At the top of an exoskeleton's thigh, two tubes must be tied to the fork that the hip drive turns. Your part does that.

Measure downward from the hip axis, and x outward from the fork's inner plate. The plates' facing sides are 53.5 mm apart. Both have holes for M8 bolts at 81 mm (±20 fore and aft) and at 94 mm on the middle, and for 8 mm dowels at 79 and 109 mm on the middle. The drive's drum, 69 mm in radius, turns between the plates.

The tubes are 29.7 mm outside, at x = 17, ±22 fore and aft, and come from below. They stay in for good. Front cover screws are M4, 81 mm down at x = 10 and 40, on a face 41 mm ahead of the middle; a cable clip needs M4 on the outer face, 120 mm down and 19.5 mm ahead of the middle.

It carries 200 Nm of hip torque and 2,000 N at a foot 143 mm inboard of the tubes. Ten a year, usable left and right.

The fork's bolts pass right through, so the block is also the spacer that the plates clamp on: 53.5 mm wide, milled from 7075 bar.

It starts 72 mm below the axis, 3 mm clear of the drum. The tubes' sockets are 36 mm deep and end at 90 mm, which leaves 4.5 mm under the upper two bolts. The middle bolt and the lower dowel run between the sockets.

Since the tubes stay in, they are set with retaining compound in bores 0.05 mm over size. Hip torque pulls one tube with 200 / 0.044 = 4.5 kN; on 3,360 mm² of joint that is 1.4 MPa. A cross hole for an M6 bolt secures both as well.

Two pockets, open below, lighten the outer side and leave a 4 mm wall, which takes the clip's thread. Side threads are on both faces, so the block serves either leg.

The model, in FreeCAD:

```python
"""Hip block, drawn for the left leg.

z runs up from the knee axis, so the hip axis lies at z = 420; x runs outward, with the fork's inner plate at x = 246; y runs backward from the middle.
"""

import FreeCAD as App
import Part
from FreeCAD import Vector

THIGH_L = 420
HIP_X = 272
PITCH = {2.5: 0.45, 3: 0.5, 4: 0.7, 5: 0.8, 6: 1.0, 8: 1.25, 10: 1.5}
CLEAR = {2.5: 2.9, 3: 3.4, 4: 4.5, 5: 5.5, 6: 6.6, 8: 9}
LEAD_IN = 0.5
BOND = 0.05
RUN = 0.03
FIT_D = 8 + RUN
DRUM_H = 47
COVER_T = 3
DRUM_MID = (DRUM_H + COVER_T) / 2
OUTPUT_Z = -1
FORK_OUT_Z = 52.5
FORK_BOLTS, FORK_DOWELS = [(81, -20), (94, 0), (81, 20)], [(79, 0), (109, 0)]
TUBE_X, TUBE_Y, TUBE_BLOCK_W = 263, 22, 82
SLEEVE_D = 29.7
SLEEVE_TOP = 330
HIP_BLOCK_Z = 294
HIP_BLOCK_TOP = 348
HIP_BOLT_Z = 302
HIP_CLIP = (-31, 300)
CLIP_REACH = 11.5
SHIELD_SCREWS = [(x, 339) for x in (256, 286)]
UP = Vector(0, 0, 1)
OUT = Vector(1, 0, 0)
FRONT = Vector(0, -1, 0)


def spot(x, y, z, way):
    """A place on a face that looks along way."""
    return Vector(x, y, z), way


def slab(x0, x1, y0, y1, radius, low, high):
    """An upright block with rounded corners."""
    box = Part.makeBox(x1 - x0, y1 - y0, high - low, Vector(x0, y0, low))
    return box.makeFillet(radius, [e for e in box.Edges if e.BoundBox.ZLength > 1])


def drilled(shape, d, depth, places):
    for point, way in places:
        shape = shape.cut(Part.makeCylinder(d / 2, depth, point, way * -1))
    return shape


def tapped(shape, d, depth, places, blind=True):
    shape = drilled(shape, d, depth, places)
    if blind:
        shape = drilled(shape, round(d - PITCH[d], 1), depth + 2 * PITCH[d], places)
    return shape


def cleared(shape, d, depth, places):
    return drilled(shape, CLEAR[d], depth, places)


def seat(shape, point, d, depth):
    """A bore going up from point, with a lead-in at its mouth."""
    mouth = Part.makeCone(d / 2 + LEAD_IN, d / 2, LEAD_IN, point)
    bore = Part.makeCylinder(d / 2, depth - LEAD_IN, point + UP * LEAD_IN)
    return shape.cut(mouth.fuse(bore))


TUBES = [(TUBE_X, y) for y in (-TUBE_Y, TUBE_Y)]
HIP_FLOOR = HIP_X - DRUM_MID


def tube_bolt(z):
    return [spot(TUBE_X, -TUBE_BLOCK_W / 2, z, FRONT)]


def on_both_faces(points):
    return [spot(x, hand * TUBE_BLOCK_W / 2, z, Vector(0, hand, 0)) for x, z in points for hand in (1, -1)]


def clip_screws():
    """One for each leg, as the blocks are turned round on the right."""
    y, z = HIP_CLIP
    return [spot(HIP_FLOOR + FORK_OUT_Z, hand * (y + CLIP_REACH), z, OUT) for hand in (1, -1)]


x0, x1, half = HIP_FLOOR + OUTPUT_Z, HIP_FLOOR + FORK_OUT_Z, TUBE_BLOCK_W / 2
block = slab(x0, x1, -half, half, 3, HIP_BLOCK_Z, HIP_BLOCK_TOP)
for x, y in TUBES:
    block = seat(block, Vector(x, y, HIP_BLOCK_Z), SLEEVE_D + BOND, SLEEVE_TOP - HIP_BLOCK_Z)
block = cleared(block, 8, x1 - x0, [spot(x1, y, THIGH_L - r, OUT) for r, y in FORK_BOLTS])
block = drilled(block, FIT_D, x1 - x0, [spot(x1, y, THIGH_L - r, OUT) for r, y in FORK_DOWELS])
block = cleared(block, 6, TUBE_BLOCK_W, tube_bolt(HIP_BOLT_Z))
for y0, y1 in ((8, 36), (-36, -8)):
    block = block.cut(slab(TUBE_X + 19, x1 - 4, y0, y1, 6.5, HIP_BLOCK_Z, SLEEVE_TOP))
block = tapped(block, 4, 9, on_both_faces(SHIELD_SCREWS))
block = tapped(block, 4, 4, clip_screws(), blind=False)

result = block.removeSplitter()
Part.show(result)
```
